The plunger of a toggle press pushes a sprung heater down. Distances are below its wrist pin.

- Wrist: a hard bush, Ø8.9 × 6.5 mm, between two links 6.5 mm apart. The links' round ends reach up to 7 mm from the pin.
- Guide: a 16 mm bore, 30 mm long. Its top is at 50 with the press open and at 8 when shut.
- Spring carrier: 3 mm sheet with a 10.5 mm hole; its top face sits at 85.5. Under it come a 12 mm sleeve, a 1 mm lock washer and an M10 nut, 8.4 mm high.
- Below is a steel disc, 132.5 from the pin when unloaded. After the springs have given 12.5 mm, the plunger must push on it directly, with up to 3,000 N.

The carrier must not fall if the nut works loose. 4,000 a year.

A round bar covers guide, shoulder and stud in one turning, in free-cutting steel, nickel plated for sliding.

The body is 15.94 mm in the 16 mm bore. At the top it is milled to a 6 mm tongue that turns freely between the links. The tongue runs 7.5 mm below the pin, so the links' ends clear its root. The bush's hole is reamed to 9 mm, and thrust bears on 9 × 6 mm, or 56 MPa.

At 85.5 the body steps down to an M10 stud, and the shoulder pushes on the carrier. The stud is 34.5 mm long: 132.5 − 85.5 − 12.5. Its end is therefore the solid stop.

Carrier, sleeve, washer and nut take up 24.4 mm. Near the tip, which is turned to 8 mm, a 7 mm groove holds a clip that catches a loose nut. That is the thinnest section: 3,000/38.5 = 78 MPa.

The model, in FreeCAD:

```python
"""Plunger. The origin is on the wrist pin."""

import FreeCAD as App
import Part
from FreeCAD import Vector

LEVER_T = 6  # thickness of the tongue
BUSH_D = 9  # the reamed hole, which turns on the 8.9 mm bush
PLUNGER_D, PLUNGER_PLAY, PLUNGER_L, PLUNGER_TOP, TONGUE_L = 16, 0.06, 85.5, 7, 7.5
STUD_D = 10
STUD_L = 34.5
TIP_D = 8
TIP_L = 4.5
CLIP_D = 7
CLIP_GROOVE = 0.95
CLIP_AT = 2
STUD_END = -PLUNGER_L - STUD_L

r, stud, tip, start = (PLUNGER_D - PLUNGER_PLAY) / 2, STUD_D / 2, TIP_D / 2, STUD_END + TIP_L
size = 0.5  # chamfers

profile = [
    (0, STUD_END),
    (tip - size, STUD_END),
    (tip, STUD_END + size),
    (tip, start),
    (stud, start + stud - tip),
    (stud, -PLUNGER_L),
    (r - size, -PLUNGER_L),
    (r, -PLUNGER_L + size),
    (r, PLUNGER_TOP - size),
    (r - size, PLUNGER_TOP),
    (0, PLUNGER_TOP),
]
wire = Part.makePolygon([Vector(x, 0, z) for x, z in profile + profile[:1]])
plunger = Part.Face(wire).revolve(Vector(0, 0, 0), Vector(0, 0, 1), 360)

clip_at = Vector(0, 0, STUD_END + CLIP_AT)
clip_groove = Part.makeCylinder(STUD_D / 2, CLIP_GROOVE, clip_at).cut(
    Part.makeCylinder(CLIP_D / 2, CLIP_GROOVE, clip_at)
)
tongue_sides = [
    Part.makeBox(2 * r, 20, 20, Vector(x, -10, -TONGUE_L))
    for x in (-LEVER_T / 2 - 2 * r, LEVER_T / 2)
]
pin_hole = Part.makeCylinder(
    BUSH_D / 2, 2 * PLUNGER_D, Vector(-PLUNGER_D, 0, 0), Vector(1, 0, 0)
)

result = plunger.cut(clip_groove).cut(tongue_sides).cut(pin_hole)
Part.show(result)
```
